Four needles advance 7 mm together on this carriage. x runs back from the needle guide's face, y across, z up from the needles' axes.
- Housing: floor z −4.25, 23.8 wide, corners R2.5; walls up to z −2.4. Cover inside: z 3.4, y ±15.1. A post stands at x 26.2.
- Guide rod: Ø2.97 at y 1.775, z −1.2.
- Pinion: axis x 13.9, z −14.5; module 0.8, 20°, 23 teeth, 4.8 wide, in a pocket 19.8 wide.
- Needles: Ø2 at y 12.5, 5.35, −1.8, −8.95; butts at x 7.0 when out, held by M2×2 set screws and changeable without resetting.
- Two Ø5×2 magnets must trip switches at y ±12.75, z −10.4.
- Wrong-tooth assembly must be impossible.
- 45 N working, 226 N jammed; 2,000 a year.

Between guide face and post there are 26.2 mm, and the stroke takes 7. A length of 17.7 leaves 0.7 and 0.8 at the ends. The tooth pitch is 2.5, so a carriage set one tooth out hits something before its stroke ends.

I mill it from 7075, cut the rack underneath and hard anodise it. The rack is 5.5 wide, a little more than the pinion, and a jammed tooth sees 226 / (4.8 x 0.8 x 0.48) = 123 MPa. The rod runs in a 3.03 bore and holds the carriage down against the gear's separating force.

The needle holder is a 7.5 block at the front. Its 2.05 seats are 6.3 deep, so a new needle bottoms at the right length. One side reaches out over the housing wall to y 14.4 for the outermost needle. Behind the holder only a low deck and a slim sleeve around the rod remain. The magnets sit in the sole, nearest the switches.

The part in build123d (millimetres):

```python
"""Slide. x runs back from its own front face, which stands 0.7 behind the needle guide's face when the needles are out; y and z are the brief's."""

import math
from build123d import *

SLOPE = 30  # needles to the pad
LEAD_IN = 0.3
DRILL_POINT = 140
MODULE, TEETH, PRESSURE_ANGLE, BACKLASH = 0.8, 23, 20, 0.06
PITCH_R = MODULE * TEETH / 2
TOOTH_PITCH = math.pi * MODULE
PIN_X = 17.6
PIN_H = 13
PIN_RUN_D = 3.03
HEAD_H = 39
CROSS_H = 39.9
ROD_V = -1.2
NEEDLE_L = 31
NEEDLE_PITCH, NEEDLE_SPAN, TIP_RISE = 7.15, 25, 2.5
NEEDLE_YS = [NEEDLE_SPAN / 2 - k * NEEDLE_PITCH for k in range(4)]
PAD_T = 3
SLIDE_U, SLIDE_L, SLIDE_W, SLIDE_R = 15.5, 17.7, 23.6, 2
SLIDE_SOLE, SLIDE_DECK, SLIDE_TOP = -4.15, -2.2, 3
HOLDER_L, HOLDER_EDGE = 7.5, 14.4
SLEEVE_W, SLEEVE_TOP, SLEEVE_R, RACK_W = 5, 1.3, 2.5, 5.5
SEAT_D = 2.05
GRUB_M = 2
GRUB_U = 3.2
MAGNET_Y = 8.4
MAGNET_U = 3.75
MAGNET_SEAT_D, MAGNET_SEAT_H = 5.1, 2.2
SIN, COS = math.sin(math.radians(SLOPE)), math.cos(math.radians(SLOPE))
PIN_U, PIN_V = PIN_X * COS + (CROSS_H - PIN_H) * SIN, PIN_X * SIN - (CROSS_H - PIN_H) * COS
ROD_Y = (NEEDLE_YS[1] + NEEDLE_YS[2]) / 2
TIP_U = -(HEAD_H + PAD_T + TIP_RISE - CROSS_H) / SIN
SEAT_L = TIP_U + NEEDLE_L - SLIDE_U
SLIDE_PITCH_V = PIN_V + PITCH_R
MESH_U = PIN_U - PITCH_R * math.radians(90 + SLOPE) + TOOTH_PITCH / 2
SLIDE_GAPS = [MESH_U - SLIDE_U + k * TOOTH_PITCH for k in range(2, 10)]


def both_sides(half):
    return [*half, *[(-x, z) for x, z in reversed(half)]]


def point_length(d, angle=DRILL_POINT):
    return d / 2 / math.tan(math.radians(angle / 2))


def facing(at, normal):
    return Plane(at, z_dir=normal).location


def half_section(points):
    """A sketch of (radius, height) points, to be revolved about Z."""
    with BuildSketch(Plane.XZ) as section:
        with BuildLine():
            Polyline(*points, close=True)
        make_face()
    return section.sketch


def drilled(d, depth, angle=DRILL_POINT, mouth=0):
    """A hole down from z = 0 with its drill point; mouth is its chamfer."""
    rim = [(d / 2 + mouth, 0), (d / 2, -mouth)] if mouth else [(d / 2, 0)]
    with BuildPart() as hole:
        revolve(half_section([(0, 0), *rim, (d / 2, -depth), (0, -depth - point_length(d, angle))]), Axis.Z)
    return hole.part


def rack_gaps(plane, places):
    """Tooth gaps along the plane's x, which is the pitch line; the teeth point along its y."""
    half, lean = TOOTH_PITCH / 4 + BACKLASH / 2, math.tan(math.radians(PRESSURE_ANGLE))
    flank = [(half - 1.25 * MODULE * lean, -1.25 * MODULE), (half + 2 * MODULE * lean, 2 * MODULE)]
    with BuildSketch(plane) as gaps:
        with Locations(*[(place, 0) for place in places]):
            Polygon(*both_sides(flank), align=None)
    return gaps.sketch


def rounded_outline(plane, corners):
    with BuildSketch(plane) as outline:
        Polygon(*[(x, y) for x, y, _ in corners], align=None)
        for x, y, radius in corners:
            if radius:
                fillet(outline.vertices().sort_by_distance((x, y, 0))[0], radius)
    return outline.sketch


def slide_top_outline():
    """Needle holder and rod sleeve seen from above, as (x, y, corner radius)."""
    near, far = ROD_Y - SLEEVE_W / 2, ROD_Y + SLEEVE_W / 2
    return [(0, -SLIDE_W / 2, SLIDE_R), (HOLDER_L, -SLIDE_W / 2, 0), (HOLDER_L, near, SLEEVE_R), (SLIDE_L, near, 0),
            (SLIDE_L, far, 0), (HOLDER_L, far, SLEEVE_R), (HOLDER_L, HOLDER_EDGE, 0), (0, HOLDER_EDGE, 0)]


along = (Align.MIN, Align.CENTER, Align.MIN)
with BuildPart() as slide:
    with Locations((0, 0, SLIDE_SOLE)):
        Box(SLIDE_L, SLIDE_W, SLIDE_DECK - SLIDE_SOLE, align=along)
    fillet(slide.edges().filter_by(Axis.Z).group_by(Axis.X)[0], SLIDE_R)
    extrude(rounded_outline(Plane.XY.offset(SLIDE_DECK), slide_top_outline()), SLIDE_TOP - SLIDE_DECK)
    with Locations((HOLDER_L, 0, SLEEVE_TOP)):
        Box(SLIDE_L, SLIDE_W, SLIDE_TOP, align=along, mode=Mode.SUBTRACT)

    # Rack
    with Locations((0, 0, SLIDE_PITCH_V - MODULE)):
        Box(SLIDE_L, RACK_W, SLIDE_SOLE - SLIDE_PITCH_V + MODULE, align=along)
    pitch_plane = Plane((0, 0, SLIDE_PITCH_V), x_dir=(1, 0, 0), z_dir=(0, 1, 0))
    extrude(rack_gaps(pitch_plane, SLIDE_GAPS), RACK_W, both=True, mode=Mode.SUBTRACT)

    # Rod bore, needle seats with their set screws, and magnet seats
    with Locations(facing((0, ROD_Y, ROD_V), (-1, 0, 0)), facing((SLIDE_L, ROD_Y, ROD_V), (1, 0, 0))):
        add(drilled(PIN_RUN_D, SLIDE_L / 2, 180, LEAD_IN), mode=Mode.SUBTRACT)
    with Locations(*[facing((0, y, 0), (-1, 0, 0)) for y in NEEDLE_YS]):
        add(drilled(SEAT_D, SEAT_L, 180, LEAD_IN), mode=Mode.SUBTRACT)
    with Locations(*[(GRUB_U, y, SLIDE_TOP) for y in NEEDLE_YS]):
        add(drilled(GRUB_M, SLIDE_TOP, 180), mode=Mode.SUBTRACT)
    with Locations(*[facing((MAGNET_U, j * MAGNET_Y, SLIDE_SOLE), (0, 0, -1)) for j in (1, -1)]):
        add(drilled(MAGNET_SEAT_D, MAGNET_SEAT_H, 180, LEAD_IN), mode=Mode.SUBTRACT)

result = slide.part
```
